A control box has a lift-off hood whose rear lip hangs down inside the rear wall. Water that creeps between the two must be stopped at the lip's lower edge.

From the box's underside, that edge is 142 mm up. The lip is 1.5 mm thick and lies against the wall's inner face. The wall's side flanges end at 137 mm, and nothing may hang below them in the way of the wiring. At each end of the wall, 226 mm from the middle, another seal 5 mm thick already stands on the end plate; the two should meet. The hood is lowered from above and comes off for service. One per box, 50 boxes a year.

The hood comes straight down, so the lip's edge can do the sealing itself if it lands on something soft. This is a plain strip of closed-cell foam, laser-cut and bonded to the wall.

It stands from 138 to 143.4 mm up. The lip thus sinks 1.4 mm into 5.4 mm of foam, about a quarter: enough to take up an uneven bend, and light enough for the screws to close. Its lower edge stays 1 mm above the side flanges.

At 5 mm it is over three times as thick as the lip, so the edge can't miss it. A length of 442 mm fills the space between the two end seals, and the corners close without an overlap.

The model, in build123d:

```python
"""Rear gasket, drawn lying flat: x runs along the wall from its middle, y is the height above the box's underside, z runs from the wall's inner face into the box."""

from build123d import *

SIDE = 244  # from the middle to each side frame
NODE_W = 30
BOX_X = SIDE - NODE_W / 2
BOX_Z = (335, 494)
END_T = 3
INSIDE_X = BOX_X - END_T
BOX_H = BOX_Z[1] - BOX_Z[0]
GASKET_T = 5
GASKET_BITE = 1.4
GASKET_Z = 138
Z = Vector(0, 0, 1)


def on(at, way=Z):
    """The place at a point, with its z along a direction."""
    return Plane(origin=at, z_dir=way).location


def drill(holes):
    """Cuts holes into the part that is being built."""
    for hole in holes:
        d, depth = hole.core
        steps = [(0, -0.01), (hole.d / 2, -0.01), (hole.d / 2, hole.depth)]
        if hole.sink:
            steps[1:2] = [(hole.sink / 2, -0.01), (hole.sink / 2, 0), (hole.d / 2, (hole.sink - hole.d) / 2)]
        if depth > hole.depth:
            steps += [(d / 2, hole.depth), (d / 2, depth)]
        point = 0.3 * d if hole.blind and hole.kind != "flat" else 0
        place = on(hole.at, hole.way)
        revolve(place * half_section([*steps, (0, depth + point)]), Axis(hole.at, hole.way), mode=Mode.SUBTRACT)


def outline(corners, plane=Plane.XY):
    """A sketch through corners (x, y) or (x, y, radius)."""
    with BuildSketch(plane) as sketch:
        with BuildLine():
            Polyline([c[:2] for c in corners], close=True)
        make_face()
        for x, y, r in (c for c in corners if len(c) > 2 and c[2]):
            fillet(sketch.vertices().sort_by_distance((x, y, 0))[0], r)
    return sketch.sketch


def half_section(corners):
    """The section (radius, z) of a turned piece."""
    return outline(corners, Plane.XZ)


HOOD_LIP = 17


def rear_gasket_flat():
    half, top = INSIDE_X - GASKET_T, BOX_H - HOOD_LIP + GASKET_BITE
    return outline([(-half, GASKET_Z), (half, GASKET_Z), (half, top), (-half, top)])


flat = rear_gasket_flat()
thickness = GASKET_T
holes = ()

with BuildPart() as part:
    extrude(flat, thickness, dir=Z)
    drill(holes)

result = part.part
```
